- Job: holds the torso of a stationary research robot above its floor plate.
- Datum: top face of the floor plate, a steel plate 800 mm square and 12 mm thick with a 60 mm vent hole on the column's axis.
- Above: a round steel flange, 208 mm across and 12 mm thick, with its underside 761 mm above the datum. Four M10 threads run through it on a 68 mm radius and must stay open from below.
- Load: about 55 kg from above, 250 N m of bending in any direction and 113 N m of twist.
- The top may tilt by 0.2 mrad at most under the bending load, because the robot's cameras and hand share this base.
- Mass: 20 kg at most.
- Dry laboratory; cables hang beside it.
- Eight a year.

Stiffness sizes this part, not strength. I take a round tube, since the bending can come from any side, and make it nearly as wide as the flange: 194 mm outside, which leaves a 7 mm ledge all round for a fillet weld. The 184 mm bore stays well clear of the M10 threads.

With a 5 mm wall the second moment of area is 13.3 million mm⁴. The top then tilts by 250,000 × 761/(210,000 × 13.3 million) = 0.07 mrad, about a third of what is allowed. Bending stress is under 2 N/mm². The tube weighs 17.7 kg.

Mild steel welds directly to both plates. The only work is two square saw cuts, 761 mm apart; the holes and threads all belong to the plates. It is powder coated after welding.

CAD program (FreeCAD, mm):

```python
"""Column."""

import FreeCAD as App
import Part
from FreeCAD import Vector

FOOT_H = 30
PLATE_T = 12
COLUMN_D, COLUMN_WALL = 194, 5
TORSO_Z0 = 815

COLUMN_L = TORSO_Z0 - FOOT_H - 2 * PLATE_T

column = Part.makeCylinder(COLUMN_D / 2, COLUMN_L)
column = column.cut(Part.makeCylinder(COLUMN_D / 2 - COLUMN_WALL, COLUMN_L))

result = column
Part.show(result)
```
